A detector unit needs a front cover, 500 a year, that frames its display and dial and keeps splashes and fingers off the parts behind. From the lower left corner of the case, 260 x 148 mm with its top corners cut 6 x 4 mm, and outward from its front edge: a 1.5 mm steel plate lies 2.9 mm inside the outline, with screw holes at (34, 46), (226, 46) and (150, 128); the display is centred at (72, 112), shows 83 x 19 mm and stands 18.4 mm out; the dial at (215, 96) has a 39 mm neck and, from 26 mm out, a 55 mm rim. A reference card needs a slot 224 x 10 mm, starting at (18, 9), and all fixing is from behind the plate.

The cover is one ABS moulding with a clear pane behind its window: a shell with 2.5 mm walls that fits over the steel plate and meets the case flush all round.

Depth is squeezed between two neighbours. The display stands 18.4 mm out, and the dial's rim begins at 26 mm. The front is gently arched, 21 mm deep at the top and about 25 mm at its fullest, so the dial turns about 1 mm clear of it.

The window has sloping edges, which leave about 87 x 22 mm at the shell's inner face, and lies in a frame sunk by 0.8 mm. The display lies 2 to 3.5 mm behind the shell, so through an open window a splash would run down the display and in behind the cover. A clear polycarbonate pane, 96 x 30 x 1 mm, therefore closes it. The pane is a separate piece, stuck all round to the shell's inner face with foam tape, 3 mm wide and 0.4 mm thick, before the cover goes on. The tape takes up the shell's slight arch, and the pane clears the display by over 0.5 mm. The dial's neck passes a 41 mm hole. Behind the card slot, 2 mm walls and a floor form a closed pocket about 11 mm deep, which holds the card and keeps splashes out.

Three bosses, 6.6 mm across with 2.8 mm holes, land on the plate and take 3.5 mm tapping screws from behind, so none shows. The sides have 1° of draft, and the gate is on the lower edge.

The part in FreeCAD (millimetres):

```python
"""Monitor bezel."""

import math

import FreeCAD as App
import Part
from FreeCAD import Vector

THIN = 1.52


def tan(angle):
    return math.tan(math.radians(angle))


MODULE_WIDE = 260
SIDE_CHAMFER = (6, 4)
MONITOR_HIGH = 148
BEZEL_WALL, BEZEL_DRAFT, BEZEL_DEEP, BEZEL_STEP = 2.5, 1, (21, 25, 24.5, 21), 2.5
MONITOR_STEP = 28
CARD_SLOT = (18, MODULE_WIDE - 18, 9, 19)
DISPLAY_X = 72
DISPLAY_DROP = 36
DISPLAY_WINDOW = (86, 21)  # closed by a separate clear pane, 96 x 30 x 1, taped to the shell's inner face
DISPLAY_FRAME, DISPLAY_STEP = 4, 0.8
DIAL_X, DIAL_DROP = 215, 52
DIAL = 39  # diameter


def boss(d, z0, z1, places, draft):
    """Round bosses or holes, d across at z0, which narrow toward z1 by their draft."""
    high = z1 - z0
    return [Part.makeCone(d / 2, d / 2 - high * tan(draft), high, Vector(x, y, z0)) for x, y in places]


def rounded(x0, x1, y0, y1, radius, z=0, inset=0):
    r = radius - inset
    left, right = x0 + inset + r, x1 - inset - r
    front, back = y0 + inset + r, y1 - inset - r
    centres = [(right, back), (left, back), (left, front), (right, front)]
    arcs = [Part.makeCircle(r, Vector(x, y, z), Vector(0, 0, 1), 90 * i, 90 * i + 90)
            for i, (x, y) in enumerate(centres)]
    edges = []
    for arc, following in zip(arcs, arcs[1:] + arcs[:1]):
        edges += [arc, Part.makeLine(arc.valueAt(arc.LastParameter), following.valueAt(following.FirstParameter))]
    return Part.Wire(edges)


def rounded_block(x0, x1, y0, y1, radius, z, high, draft, inset=0):
    """A rounded block from z up, which narrows by its draft."""
    return Part.makeLoft([rounded(x0, x1, y0, y1, radius, z, inset),
                          rounded(x0, x1, y0, y1, radius, z + high, inset + high * tan(draft))], True, True)


def bezel_screws(high):
    return [(34, 46), (226, 46), (150, high - 20)]


def face_outline(high, inset, z=0, offset=0):
    """The bezel's outline at z, with every side moved inward by offset."""
    wide, (dx, dy) = MODULE_WIDE - inset, SIDE_CHAMFER
    turn = math.atan2(dx - inset / 5, dy - inset / 2)
    low, right = inset + offset, wide - offset
    side_y = high - dy - inset / 2 - offset * math.tan(turn / 2)
    top_x = dx - inset / 5 + offset * math.tan(math.pi / 4 - turn / 2)
    top_y = high - inset - offset
    points = [(low, low), (right, low), (right, side_y), (wide - top_x, top_y),
              (inset + top_x, top_y), (low, side_y), (low, low)]
    return Part.makePolygon([Vector(x, y, z) for x, y in points])


def bezel_body(high, step, inset):
    top, belly, ledge, low = (d - inset for d in BEZEL_DEEP)
    arc = Part.Arc(Vector(0, high, top), Vector(0, step + (high - step) * 0.4, belly),
                   Vector(0, step + inset, ledge)).toShape()
    lines = Part.makePolygon([Vector(0, y, z) for y, z in [
        (step + inset, ledge), (step + inset - 0.2, ledge - BEZEL_STEP), (0, low), (0, 0), (high, 0), (high, top)]])
    side = Part.Face(Part.Wire([arc] + lines.Edges))
    body = Part.makeLoft([face_outline(high, inset), face_outline(high, inset, 30, 30 * tan(BEZEL_DRAFT))], True, True)
    return body.common(side.extrude(Vector(MODULE_WIDE, 0, 0)))


def bezel_openings(high):
    """The slot for the operator's card, the display's window and the dial's hole."""
    (wide, tall), y = DISPLAY_WINDOW, high - DISPLAY_DROP
    return [
        rounded_block(*CARD_SLOT, 2, 10, 20, -1),
        rounded_block(DISPLAY_X - wide / 2, DISPLAY_X + wide / 2, y - tall / 2, y + tall / 2, 1, 18, 10, -12),
    ] + boss(DIAL + 2, 18, 28, [(DIAL_X, high - DIAL_DROP)], -2)


high = MONITOR_HIGH
step = MONITOR_STEP

(wide, tall), y = DISPLAY_WINDOW, high - DISPLAY_DROP
frame = rounded_block(DISPLAY_X - wide / 2, DISPLAY_X + wide / 2, y - tall / 2, y + tall / 2, 1, 18, 10, -3,
                      -DISPLAY_FRAME)
frame = frame.cut(bezel_body(high, step, 0).translated(Vector(0, 0, -DISPLAY_STEP)))

bosses = rounded_block(*CARD_SLOT, 2, 8, 20, -1, -BEZEL_WALL + 0.5)
bosses = bosses.fuse(boss(6.6, THIN, 30, bezel_screws(high), -0.6))
bosses = bosses.cut(boss(2.8, THIN, 30, bezel_screws(high), 0.55))
bosses = bosses.common(bezel_body(high, step, BEZEL_WALL / 2))

piece = bezel_body(high, step, 0).cut(bezel_body(high, step, BEZEL_WALL))
piece = piece.fuse(bosses).removeSplitter()
piece = piece.cut(bezel_openings(high) + [frame])

result = piece.removeSplitter()
Part.show(result)
```
